Last wheel and output shaft of a small robot servo, which stalls at 1.2 N m. We use 280,000 a year. Heights are from the servo's middle.

- Driven at 4:1 by a 9-tooth pinion, module 0.4, shifted +0.35, 9.0 mm off the axis, with teeth from 8.7 to 12.2.
- Another gear, bore 3.1 mm, spins freely on the shaft from -1.9 to 8.9.
- Ball bearings: bore 2.5 mm from -4.5 to -2, bore 6 mm from 12.2 to 14.7. They sit in two mouldings that are screwed together, so their spacing varies a little.
- The gear room's ceiling is at 12.3.
- A ring magnet for the angle sensor, bore 2.54 mm, sits from -8.3 to -6.3.
- The horn, from 15 to 17, slides on a 12-tooth spline, 5.9 mm over the tips and 4.9 at the root, and is clamped by an M2 screw.

Greased and enclosed.

At stall the teeth carry 1.2 N m / 7.2 mm = 167 N, so this is a steel part. At 280,000 a year, metal injection moulding forms wheel, shaft and spline in one piece. Then the M2 thread is cut, teeth and journal are hardened, and journal and bearing seats are ground.

The wheel has 36 teeth, shifted -0.35 to match the pinion. Its face runs from 9.0 to 11.9: 2.9 mm is nearly all the height between the free gear and the ceiling. Root stress is about 400 MPa.

The free gear runs on a 3 mm journal. The far bearing takes about 32 N, which bends the journal beside the wheel with some 390 N mm, or 150 MPa.

A shoulder at -2 rests on the lower bearing and locates the shaft. The upper shoulder stops at 12.0, 0.2 mm short of its bearing, so closing the case can't clamp the bearings against each other. The magnet goes on the plain 2.5 mm end.

CAD program (CadQuery, mm):

```python
"""Output gear."""

from math import acos, cos, pi, radians, sin, tan
import cadquery as cq

M2 = 2
HORN_FACE = 17  # the horn's outer face, from the servo's middle
LEAD_IN = 0.3
COARSE = 0.4
OUTPUT_TEETH = 36
SHIFT, BACKLASH = 0.35, 0.05  # pinions are shifted out and wheels in
OUTPUT_Z = (9, 11.9)
TOP_BEARING = (6, 10, 2.5)
LOW_BEARING = (2.5, 7, 2.5)
TOP_BEARING_Z, LOW_BEARING_Z = 12.2, -4.5
SHAFT_PLAY = 0.2  # the lower bearing locates the output shaft, which has this much room under the upper one
LOW_SHOULDER, TOP_SHOULDER = LOW_BEARING_Z + LOW_BEARING[2], TOP_BEARING_Z - SHAFT_PLAY
JOURNAL_D = 3  # the second gear runs on the output shaft
HORN_SPLINE = (12, 5.9, 4.9)
MAGNET_Z = -8.3
HORN_T = 2


def turned(profile):
    """A solid of revolution about z from its (radius, z) profile."""
    return cq.Workplane("XZ").polyline(profile).close().revolve(360, (0, 0, 0), (0, 1, 0))


def serration(count, tip, root):
    """The outline of a spline, with a tooth on +x."""
    corners = ((root, -0.38), (tip, -0.12), (tip, 0.12), (root, 0.38))
    return [(d / 2 * cos(2 * pi * (k + part) / count), d / 2 * sin(2 * pi * (k + part) / count)) for k in range(count) for d, part in corners]


def teeth(count, module, shift, start, end):
    """An involute spur gear of 20 degrees between two heights, with a tooth on +x."""
    pitch, pressure = module * count / 2, radians(20)
    base, root, tip = pitch * cos(pressure), pitch + module * (shift - 1.25), pitch + module * (shift + 1)

    def involute(angle):
        return tan(angle) - angle

    def half(r):
        return (module * (pi / 2 + 2 * shift * tan(pressure)) - BACKLASH / 2) / (2 * pitch) + involute(pressure) - involute(acos(min(base / r, 1)))

    def at(r, angle):
        return (r * cos(angle), r * sin(angle))

    radii = (root, (max(root, base) + tip) / 2, tip)
    outline = cq.Workplane("XY", origin=(0, 0, start))
    for k in range(count):
        middle = 2 * pi * k / count
        up = [at(r, middle - half(r)) for r in radii]
        down = [at(r, middle + half(r)) for r in radii[::-1]]
        outline = outline.lineTo(*up[0]) if k else outline.moveTo(*up[0])
        outline = outline.threePointArc(up[1], up[2]).lineTo(*down[0]).threePointArc(down[1], down[2])
    return outline.close().extrude(end - start)


def spline_shaft(spline, start, end):
    """A spline with a chamfer at its end."""
    r = spline[1] / 2 + 0.1
    shaft = cq.Workplane("XY", origin=(0, 0, start)).polyline(serration(*spline)).close().extrude(end - start)
    return shaft.intersect(turned([(0, start), (r, start), (r, end - LEAD_IN - 0.1), (r - LEAD_IN - 0.1, end), (0, end)]))


top_r, low_r, shoulder = TOP_BEARING[0] / 2, LOW_BEARING[0] / 2, HORN_FACE - HORN_T
shaft = turned(
    [(0, MAGNET_Z), (low_r - LEAD_IN, MAGNET_Z), (low_r, MAGNET_Z + LEAD_IN), (low_r, LOW_SHOULDER), (JOURNAL_D / 2, LOW_SHOULDER), (JOURNAL_D / 2, OUTPUT_Z[0])]
    + [(top_r + 0.4, OUTPUT_Z[0]), (top_r + 0.4, TOP_SHOULDER), (top_r, TOP_SHOULDER), (top_r, shoulder), (0, shoulder)]
)
screw_hole = cq.Workplane("XY", origin=(0, 0, HORN_FACE)).circle(M2 / 2).extrude(-6)

result = (
    teeth(OUTPUT_TEETH, COARSE, -SHIFT, *OUTPUT_Z)
    .union(shaft)
    .union(spline_shaft(HORN_SPLINE, shoulder, HORN_FACE - 0.1))
    .cut(screw_hole)
)
```
